The battery of a slope carrier must stay put on 50° banks, over bumps, and even if the machine rolls onto its roof and the battery hangs: 19.5 kg, or 191 N. Design what holds it down.

Datum: the tray's top face, below the middle of the battery. The case is 278 mm long, 175 mm wide and 190 mm high. It rests on soft foam pads that should be squeezed until its underside is 14 mm above the tray. The tray's front and rear lips reach 18 mm up the case and keep it from sliding forward or back. The tray has an ear at each end with an M6 thread under it, 158 mm from the middle and 28 mm ahead of the battery's centre line. The poles are on the other half of the case, 58 mm behind that line, and must stay well clear of metal.

Battery changes should take minutes with one key. Acid mist and damp are possible. 60 a year.

A strip over the case, screwed to the two ears, holds it with two screws. I laser-cut it from 1.9 mm S355, 28 mm wide, bend it four times into a hat and plate it with zinc against damp. Acid mist eats zinc, so the plating alone isn't enough: the strap is powder-coated over it.

The inside height is 204 mm: the 190 mm case and 14 mm of squeezed foam. So the screws pull the feet down flat on the ears, and the strap itself sets the squeeze. Inside it is 284 mm wide, 3 mm more than the case at each end. That equals the inside bend radius, so the corners don't ride on the case's edges.

The feet are the weakest place. If the battery hangs, each carries 96 N at 15 mm from its screw, about 112 MPa in bending across the hole, with the pads' push on top. At 14 mm the pads must push with more than the battery's 191 N, or it sinks and the strap is loose. That at least doubles the stress, to 224 MPa, and DC01 can yield at 140 MPa, so feet of DC01 might bend. That is why the strap is of S355. The foam must still be soft: I ask the pads' designer for pads that together push 200 to 300 N at 14 mm. They keep the feet to 286 MPa, against a yield of 355 MPa. The strap runs 86 mm from the line of the poles.

The model, in build123d:

```python
"""Battery strap, of S355, zinc-plated and powder-coated. The origin lies on the tray's top face midway between the two screws, 28 mm ahead of the brief's datum."""

import math
from functools import cache
from build123d import *

Z = Vector(0, 0, 1)
SIDES = (1, -1)  # left, right
GAUGE_18, GAUGE_14, GAUGE_11 = 1.21, 1.9, 3.04
PLATE_5 = 4.76
PLATE_6 = 6.35
PLATE_8 = 7.94
PLATE_10 = 9.53
PLATE_13 = 12.7
BEND_R = {GAUGE_18: 2, GAUGE_14: 3, GAUGE_11: 6, PLATE_5: 9, PLATE_6: 15, PLATE_8: 18, PLATE_10: 19, PLATE_13: 25}
CLEAR = {3: 3.4, 4: 4.5, 5: 5.5, 6: 6.6, 8: 9, 10: 11, 12: 13.5, 14: 15.5, 16: 17.5}
RIVET_HOLE = 4.2
VENT_PITCH = 15
BATTERY = (278, 175, 190)
STRAP_X = 158
PAD_FITTED = 14


def ring(points):
    return list(zip(points, points[1:] + points[:1]))


def polar(radius, count, start=0):
    return [(radius * math.cos(a), radius * math.sin(a)) for a in (math.radians(start + 360 * k / count) for k in range(count))]


def outline(corners, r=0):
    """A face through the corners (x, y), rounded by r; a corner (x, y, radius) has its own rounding."""
    points, edges, turns = [Vector(*c[:2]) for c in corners], [], []
    for k, p in enumerate(points):
        radius = corners[k][2] if len(corners[k]) > 2 else r
        a, b = (points[k - 1] - p).normalized(), (points[(k + 1) % len(points)] - p).normalized()
        half = math.radians(a.get_angle(b)) / 2
        back = radius / math.tan(half) if radius and half < 1.57 else 0
        turns.append((p + a * back, p + b * back, p + (a + b).normalized() * (radius / math.sin(half) - radius) if back else None))
    for (start, end, crown), following in ring(turns):
        if crown is not None:
            edges.append(Edge.make_three_point_arc(start, crown, end))
        if (following[0] - end).length > 1e-6:
            edges.append(Edge.make_line(end, following[0]))
    face = Face(Wire(edges))
    return face if face.normal_at().Z > 0 else -face


def rod(d, start, way, length):
    return Solid.make_cylinder(d / 2, length, Plane(origin=start, z_dir=way))


def cut(*tools):
    add(list(tools), mode=Mode.SUBTRACT)


def pierce(d, points, way, reach=8):
    """Holes through the sheet that lies at each point."""
    cut(*[rod(d, Vector(p) - way * reach, way, 2 * reach) for p in points])


def folded(facets, t, side, corner=0, fields=(), rivets=(), vent=0):
    """Bent sheet. The facets are the flats of one of its faces, drawn on to sharp edges; each shares an edge with an
    earlier one, which becomes a bend. The metal lies toward side of the first. A fourth number rounds a free corner.
    fields and rivets: for each facet of a screen, its perforated areas and the places of its rivet holes; vent: the size of the perforation."""
    r = BEND_R[t]
    radii = {tuple(p)[:3]: tuple(p)[3] for f in facets for p in f if len(tuple(p)) > 3}
    facets = [[Vector(*tuple(p)[:3]) for p in f] for f in facets]
    normal = lambda f: sum((p.cross(q) for p, q in ring(f)), Vector()).normalized()
    if normal(facets[0]).dot(Vector(side)) < 0:
        facets[0].reverse()
    setback, bends = [{} for _ in facets], []
    for j, flange in enumerate(facets[1:], 1):
        i, k, a, b = next((i, k, a, b) for i in range(j) for k, (a, b) in enumerate(ring(facets[i])) if a in flange and b in flange)
        if (a, b) in ring(flange):
            flange.reverse()
        n, m = normal(facets[i]), normal(flange)
        inward, angle = n.cross((b - a).normalized()), n.get_angle(m)
        rise = r + t if m.dot(inward) > 0 else -r
        setback[i][k] = setback[j][flange.index(b)] = abs(rise) * math.tan(math.radians(angle) / 2)
        bends.append((i, k, j, flange.index(b), n, n.cross(m), rise, angle))
    solids, trimmed = [], []
    for i, (f, back) in enumerate(zip(facets, setback)):
        n, points, rounding = normal(f), [], []
        for k, p in enumerate(f):
            before, after = (p - f[k - 1]).normalized(), (f[(k + 1) % len(f)] - p).normalized()
            s, u = back.get((k - 1) % len(f), 0), back.get(k, 0)
            points.append(p + (after * s - before * u) / n.dot(before.cross(after)) if s or u else p)
            rounding.append(0 if s or u else radii.get(tuple(p), corner))
        plane = Plane(origin=f[0], x_dir=bends[0][5] if bends else None, z_dir=n) if fields else Plane(origin=f[0], z_dir=n)
        face = outline([(*tuple(plane.to_local_coords(p))[:2], q) for p, q in zip(points, rounding)])
        if fields:
            punched = [hole for field in fields[i] for hole in vents([plane.to_local_coords(p) for p in field], vent)]
            punched += [Wire.make_circle(RIVET_HOLE / 2, Plane(origin=tuple(plane.to_local_coords(p))[:2])) for p in rivets[i]]
            face = Face(face.outer_wire(), punched)
        solids.append(Solid.extrude(plane * face, n * t))
        trimmed.append(ring(points))
    for i, k, j, l, n, axis, rise, angle in bends:
        (a, b), (c, d) = trimmed[i][k], trimmed[j][l]
        way = (b - a).normalized()
        a, b = a + way * max(0, (d - a).dot(way)), b + way * min(0, (c - b).dot(way))
        solids.append(Solid.revolve(Face(Wire.make_polygon([a, b, b + n * t, a + n * t])), angle, Axis(a + n * rise, axis)))
    return solids[0].fuse(*solids[1:], tol=1e-4)


def bent(line, ys, t, side, corner=4):
    """A strip between two values of y, bent along the line (x, z)."""
    return folded([[(p[0], ys[0], p[1]), (p[0], ys[1], p[1]), (q[0], ys[1], q[1]), (q[0], ys[0], q[1])] for p, q in zip(line, line[1:])], t, side, corner)


def vents(corners, af):
    """Staggered hexagon holes all over the flat field with these corners."""
    xs, ys, step = [p.X for p in corners], [p.Y for p in corners], round(VENT_PITCH * math.sqrt(3) / 2)
    field, margin = ring([complex(x, y) for x, y in zip(xs, ys)]), af / 2 + 3

    def within(p):
        winding = sum(math.atan2(((b - p) / (a - p)).imag, ((b - p) / (a - p)).real) for a, b in field if p != a)
        return abs(winding) > math.pi and all(abs(a + (b - a) * min(1, max(0, ((p - a) / (b - a)).real)) - p) > margin for a, b in field)

    rows, columns = (range(int(min(v) / pitch) - 1, int(max(v) / pitch) + 1) for v, pitch in ((ys, step), (xs, VENT_PITCH)))
    grid = [complex(VENT_PITCH * (i + j % 2 / 2), step * j) for j in rows for i in columns]
    return [Wire.make_polygon([(p.real + x, p.imag + y) for x, y in polar(af / math.sqrt(3), 6, 30)]) for p in grid if within(p)]


@cache
def make_battery_strap():
    w, h = BATTERY[0] / 2 + BEND_R[GAUGE_14], PAD_FITTED + BATTERY[2]
    with BuildPart() as strap:
        add(bent([(-STRAP_X - 12, 0), (-w, 0), (-w, h), (w, h), (w, 0), (STRAP_X + 12, 0)], (-14, 14), GAUGE_14, Z))
        pierce(CLEAR[6], [(s * STRAP_X, 0, 0) for s in SIDES], Z)
    return strap.part


result = make_battery_strap()
```
